Please design the driving gear at the centre of a planetary set. It turns at up to 6,000 rpm and carries 61 Nm at peak, in both directions, in grease.

From its motor-side face:
- It meshes with three planets, module 1, 20°, 24 teeth, 21 wide, lying from 7.4 to 28.4 at 36 mm radius. Each mesh carries 852 N and should have 0.05 of play, half of it from this gear. The planets' pins bend under this load.
- It is pressed on a 25.03 journal with a key 8 mm wide that stands 3 proud. A 25 mm circlip holds it at 22, and the journal ends at 25.5.
- Its face clamps a bearing's inner ring, 35 x 44. The wave washer beside that ring stands still, and is 51 inside.
- For assembly it must pass a 53 mm hole and the wave washer, which is already in place.
- A carrier turns from 29.5 on.

Quantity: 1,000 a year.

The centre distance of 36 less the planet's 12 leaves a 24 mm pitch radius, so 48 teeth and a 50 mm tip circle, which passes the 53 mm hole and the 51 mm washer. Contact stress is 474 x √(852 x 3 / (21 x 24 x 2)) = 755 MPa, which calls for a hard case: 16MnCr5, turned, broached for the key, hobbed and case hardened. Bore and clamping face are then ground from the pitch line, and the flanks are honed outside, with a crown of 0.008 for the bending of the planets' pins. The teeth are drawn straight, so the order for honing must name the crown.

The teeth are 23 wide and overlap the planets at both ends. In front of them a 40 mm boss, 6 long, presses on the bearing's inner ring and stays well inside the wave washer. It is smaller than the root circle, so the hob runs out freely.

At the other end a recess, 40 across and 7 deep, takes the circlip and the journal's end within the gear's own length. It leaves 2.75 mm under the tooth roots. Inside corners have 0.5 radii against quench cracks.

The part in build123d (millimetres):

```python
"""Sun gear."""

from math import acos, cos, degrees, pi, radians, sin, tan
from build123d import *

LEAD_IN = 0.5  # chamfer on the bore and the teeth's ends
BURR = 0.3  # broken edge
QUENCH_R = 0.5  # inside corners of hardened pieces
MODULE, PRESSURE_ANGLE = 1, 20
SUN_TEETH = 48
THINNING = 0.025  # off each tooth: 0.05 in a mesh
DEDENDUM = 1.25 * MODULE
SUN_TIP_D = MODULE * (SUN_TEETH + 2)
KEY_W = 8
KEY_RISE = 3.3
SHOULDER_D = 40
SUN_W, SUN_BOSS_L, SUN_BORE = 23, 6, 25
SUN_L = SUN_BOSS_L + SUN_W
SUN_RECESS_D, SUN_RECESS_DEPTH = 40, 7
SUN_OUTSIDE = [(SHOULDER_D, 0, BURR), (SHOULDER_D, SUN_BOSS_L), (SUN_TIP_D, SUN_BOSS_L, LEAD_IN), (SUN_TIP_D, SUN_L, LEAD_IN)]
SUN_INSIDE = [(SUN_BORE, 0, LEAD_IN), (SUN_BORE, SUN_L - SUN_RECESS_DEPTH), (SUN_RECESS_D, SUN_L - SUN_RECESS_DEPTH), (SUN_RECESS_D, SUN_L, BURR)]
SUN_FILLETS = [(SHOULDER_D, SUN_BOSS_L, QUENCH_R), (SUN_RECESS_D, SUN_L - SUN_RECESS_DEPTH, QUENCH_R)]


def polar(r, angle):
    return r * cos(radians(angle)), r * sin(radians(angle))


def chamfered(corners):
    """The points (diameter, z) of a turned outline, with its chamfers cut."""
    points = []
    for k, (d, z, *size) in enumerate(corners):
        if not size:
            points.append((d, z))
            continue
        for d2, z2, *_ in (corners[k - 1], corners[(k + 1) % len(corners)]):
            step = Vector((d2 - d) / 2, z2 - z).normalized() * size[0]
            points.append((d + 2 * step.X, z + step.Y))
    return points


def half_section(outside, inside=()):
    """The sketch that is revolved for a turned piece."""
    inside = inside or [(0, outside[0][1]), (0, outside[-1][1])]
    with BuildSketch(Plane.XZ, mode=Mode.PRIVATE) as sketch:
        with BuildLine():
            Polyline([(d / 2, z) for d, z in chamfered([*outside, *reversed(inside)])], close=True)
        make_face()
    return sketch.sketch


def round_edge(part, d, z):
    return part.edges().sort_by_distance((0, d / 2, z))[0]


def flank(teeth, from_r, to_r, thinning, count=5):
    """Points (radius, angle from the tooth's middle) along an involute flank."""
    pitch_r, alpha = MODULE * teeth / 2, radians(PRESSURE_ANGLE)
    base_r = pitch_r * cos(alpha)
    at_base = (pi * MODULE / 2 - thinning) / (2 * pitch_r) + tan(alpha) - alpha
    from_r = max(from_r, base_r)
    radii = [from_r + (to_r - from_r) * k / (count - 1) for k in range(count)]
    return [(r, degrees(at_base - tan(acos(base_r / r)) + acos(base_r / r))) for r in radii]


def outer_gap(teeth):
    """The gap beside the tooth on +x of a hobbed wheel."""
    pitch_r, pitch = MODULE * teeth / 2, 360 / teeth
    points = flank(teeth, pitch_r - 0.9 * MODULE, pitch_r + 1.1 * MODULE, THINNING)
    near, far = [polar(r, a) for r, a in points], [polar(r, pitch - a) for r, a in points]
    with BuildSketch(mode=Mode.PRIVATE) as gap:
        with BuildLine():
            Spline(near)
            ThreePointArc(near[0], polar(pitch_r - DEDENDUM, pitch / 2), far[0])
            Spline(far)
            Line(near[-1], far[-1])
        make_face()
    return gap.sketch


with BuildPart() as sun:
    revolve(half_section(SUN_OUTSIDE, SUN_INSIDE), Axis.Z)
    fillet([round_edge(sun, d, z) for d, z, _ in SUN_FILLETS], QUENCH_R)
    gap = outer_gap(SUN_TEETH)
    with BuildSketch():  # the shop's grinder can't finish teeth, so the hardened flanks are sent out to be honed
        with PolarLocations(0, SUN_TEETH):
            add(gap)
    extrude(amount=SUN_L, mode=Mode.SUBTRACT)
    with BuildSketch():
        RectangleRounded(SUN_BORE / 2 + KEY_RISE, KEY_W, QUENCH_R, align=(Align.MIN, Align.CENTER))
    extrude(amount=SUN_L, mode=Mode.SUBTRACT)

result = sun.part
```
